For the left wing of a 12 kg survey drone, design the upper skin, which lies on ribs and a foam lattice and carries most of a lift of 600 Pa in a 3 g turn. Measured from the root's trailing edge, the wing runs 1,150 mm outboard with a straight trailing edge and chords of 309 mm at the root, 269 mm at 400 mm, 221 mm at 800 mm and 170 mm at 1,000 mm; the structure inside is about 36 mm high at the root. Two M5 boom bolts with 10 mm washers are tightened from above, 310 mm out and 230 and 78 mm ahead of the trailing edge. The aileron, from 452 to 988 mm out with a chord of 67 mm narrowing to 50 mm, hangs on a flexible strip under this skin and moves 22° up and 28° down; 300 are built a year.

A hinge strip bends freely only along a straight line, and that shapes this skin. Its section is cambered ahead, 11.7 % of the chord at its highest, and straight over the last 32 %. The aileron takes 25 % of the chord at its inner end and 29 % at its outer end, so its hinge lies on the straight part throughout.

The skin is vacuum-formed ABS, 0.8 mm thick. Foam and ribs close behind it keep it from buckling, so more thickness would only add mass. One forming covers the whole panel and the curve down to the leading edge.

The aileron's cut-out is routed to leave 0.8 mm at the hinge and 1.5 mm at each end, with rounded corners.

Two 12 mm holes over the boom bolts let the 10 mm washers and the screw heads through. The bolts can thus be reached with the wing closed.

CAD program (FreeCAD, mm):

```python
"""Left wing top."""

import math
import FreeCAD as App
import Part
from FreeCAD import Vector

SPAN = 2500
ROOT_X = 100  # face on which wing and pod meet
BOOM_X = 410
SKIN = 0.8  # wing and tail
BUTT = 0.075  # from a shell's rim to the parting
PANEL = SPAN / 2 - ROOT_X
CHORDS = [(0, 309), (200, 288), (400, 269), (600, 250), (800, 221), (900, 199), (1000, 170), (1070, 139), (1110, 110), (1135, 74), (1146, 40), (PANEL, 15)]
WING_STATIONS = [*range(0, 801, 100), 880, 950, 1005, 1045, 1075, 1098, 1115, 1127, 1136, 1142, 1146, 1148.5, PANEL]
FOIL_TOP = [(0, 3.5), (0.4, 4.6), (1.25, 5.5), (2.5, 6.45), (5, 7.85), (10, 9.6), (20, 11.3), (30, 11.7), (40, 11.3), (50, 10.3), (60, 8.8), (68, 7.2)]
FOIL_BOTTOM = [(0, 3.5), (0.4, 2.55), (1.25, 1.93), (2.5, 1.45), (5, 0.87), (10, 0.25), (16, 0)]
INCIDENCE = math.degrees(math.atan(FOIL_TOP[0][1] / 100))
WEDGE = math.degrees(math.atan(FOIL_TOP[-1][1] / (100 - FOIL_TOP[-1][0])))  # of all trailing edges
BOOM_STATION = BOOM_X - ROOT_X
BOLT_Y = (230, 78)
BOLT_WELL = 12
AILERON = (452, 988, 67, 50)  # x0, x1, c0, c1
END_GAP, HINGE_GAP = 1.5, 0.8
CHORD = App.Placement(Vector(), App.Rotation(Vector(1, 0, 0), INCIDENCE))  # the parting of the wing's skins
OUTWARD = App.Placement(Vector(), App.Rotation(Vector(1, 1, 1), 120))  # turns z outboard
FLAP_FRAME = App.Placement(Vector(), App.Rotation(Vector(1, 0, 0), WEDGE))  # under the upper skin


def tan(degrees):
    return math.tan(math.radians(degrees))


def between(rows, at):
    """The row at a station, on curves that pass through the given rows and never overshoot them."""
    rows = sorted(rows)
    k = min(max(sum(r[0] <= at for r in rows) - 1, 0), len(rows) - 2)

    def rate(i):
        return [(v - u) / (rows[i + 1][0] - rows[i][0]) for u, v in zip(rows[i], rows[i + 1])]

    def slope(i):
        if i in (0, len(rows) - 1):
            return rate(min(i, len(rows) - 2))
        g, h = rows[i][0] - rows[i - 1][0], rows[i + 1][0] - rows[i][0]
        return [3 * (g + h) / ((2 * h + g) / p + (h + 2 * g) / q) if p * q > 0 else 0 for p, q in zip(rate(i - 1), rate(i))]

    step = rows[k + 1][0] - rows[k][0]
    t = (at - rows[k][0]) / step
    return [(1 + 2 * t) * (1 - t) ** 2 * a + t * (1 - t) ** 2 * step * p + t * t * (3 - 2 * t) * b + t * t * (t - 1) * step * q
            for a, b, p, q in zip(rows[k], rows[k + 1], slope(k), slope(k + 1))]


def line(a, b):
    return Part.LineSegment(a, b).toShape()


def spline(points, first, last, knots):
    """The cubic curve that passes the points at the given knots, with the given derivatives at its ends."""
    steps = [b - a for a, b in zip(knots, knots[1:])]
    rates = [(b - a) * (1 / h) for a, b, h in zip(points, points[1:], steps)]

    # derivatives at the points, for a continuous curvature
    slopes, ratios = [first], [0]
    for i in range(1, len(steps)):
        g, h = steps[i - 1], steps[i]
        pivot = 2 * (g + h) - h * ratios[-1]
        slopes.append((rates[i - 1] * (3 * h) + rates[i] * (3 * g) - slopes[-1] * h) * (1 / pivot))
        ratios.append(g / pivot)
    slopes.append(last)
    for i in range(len(steps) - 1, 0, -1):
        slopes[i] = slopes[i] - slopes[i + 1] * ratios[i]

    after = [p + m * (h / 3) for p, m, h in zip(points, slopes, steps)]
    before = [p - m * (h / 3) for p, m, h in zip(points[1:], slopes[1:], steps)]
    inner = [b + (b - a) * (h / g) for a, b, g, h in zip(after, before, steps, steps[1:])]
    poles = [points[0], after[0], *inner, before[-1], points[-1]]
    curve = Part.BSplineCurve()
    curve.buildFromPolesMultsKnots(poles, [4] + [1] * (len(knots) - 2) + [4], knots, False, 3)
    return curve.toShape()


def foil_side(chord, table, out):
    """Points along one side of the wing section from nose to trailing edge, and the curve through all but the last."""
    way = 1 if table is FOIL_TOP else -1
    points = [Vector(chord * (1 - u / 100), chord * v / 100, 0) for u, v in table] + [Vector(0, 0, 0)]
    first, last = Vector(0, way, 0), (points[-1] - points[-2]).normalize()
    inner = [((b - a) * (1 / (b - a).Length ** 2) + (c - b) * (1 / (c - b).Length ** 2)).normalize()
             for a, b, c in zip(points, points[1:], points[2:-1])]
    run = [0.0]
    for a, b in zip(points, points[1:-1]):
        run.append(run[-1] + (b - a).Length)
    points = [p + Vector(t.y, -t.x, 0) * (way * out) for p, t in zip(points, [first, *inner, last, last])]
    return points, spline(points[:-1], first * run[-1], last * run[-1], [round(r / run[-1], 6) for r in run])


def chord_at(x):
    return between(CHORDS, x)[1]


def place_section(shape, x):
    """Stand a section up at x, about the parting."""
    place = CHORD.inverse() * App.Placement(Vector(x, 0, 0), App.Rotation()) * OUTWARD
    return shape.transformed(place.toMatrix())


def wing_section(x, out):
    """The room between the wing's skins at x, grown by out, with a round trailing edge: the outline of the plate that closes the tip."""
    (top, upper), (bottom, lower) = (foil_side(chord_at(x), table, out) for table in (FOIL_TOP, FOIL_BOTTOM))
    a, b, c = top[-1], Vector(-out, 0, 0), bottom[-1]
    return Part.Face(Part.Wire([upper, line(top[-2], a), Part.Arc(a, b, c).toShape(), line(c, bottom[-2]), lower]))


def wing_height(x, y):
    return chord_at(x) * between(FOIL_TOP, 100 * (1 - y / chord_at(x)))[1] / 100


def skin_section(x, table):
    """One wing skin's section at x, about the parting."""
    inner, inside = foil_side(chord_at(min(x + SKIN / 2, PANEL)), table, 0)
    outer, outside = foil_side(chord_at(x), table, SKIN)
    end = Vector(-SKIN, -SKIN * tan(INCIDENCE), 0)
    rim = Part.makePolygon([inner[-2], inner[-1], end, outer[-1] + end, outer[-2]])
    return place_section(Part.Wire([inside, *rim.Edges, outside, line(outer[0], inner[0])]), x)


def flap_chord(flap, x):
    x0, x1, c0, c1 = flap
    return c0 + (c1 - c0) * (x - x0) / (x1 - x0)


def aileron_notch():
    """What is cut from the wing skin for the aileron, seen square to the parting."""
    def edge(x):
        at = FLAP_FRAME.multVec(Vector(x, flap_chord(AILERON, x) + HINGE_GAP / 2, 0))
        return Vector(x, CHORD.inverse().multVec(at).y, -40)

    x0, x1 = AILERON[0] - END_GAP, AILERON[1] + END_GAP
    corners = [Vector(x0, -10, -40), Vector(x1, -10, -40), edge(x1), edge(x0)]
    notch = Part.Face(Part.makePolygon(corners + corners[:1])).extrude(Vector(0, 0, 80))
    upright = [e for e in notch.Edges if e.BoundBox.ZLength > 79]
    return notch.makeFillet(END_GAP, upright)


def skin_spot(y):
    """A place on the boom's line, seen square to the parting."""
    at = CHORD.inverse().multVec(Vector(BOOM_STATION, y, wing_height(BOOM_STATION, y)))
    return Vector(at.x, at.y, -40)


def make_right_wing_top():
    skin = Part.makeLoft([skin_section(x, FOIL_TOP) for x in WING_STATIONS], True, False, False, 8)
    plate = place_section(wing_section(PANEL, SKIN / 2), PANEL).extrude(Vector(-1.5 * SKIN, 0, 0))
    skin = skin.fuse(plate).removeSplitter()
    skin = skin.common(Part.makeBox(PANEL + 20, 400, 50, Vector(-10, -20, BUTT)))
    wells = [Part.makeCylinder(BOLT_WELL / 2, 80, skin_spot(y)) for y in BOLT_Y]
    for tool in [aileron_notch(), *wells]:
        skin = skin.cut(tool)
    return skin.removeSplitter()


piece = make_right_wing_top()

result = piece.mirror(Vector(0, 0, 0), Vector(1, 0, 0))
Part.show(result)
```
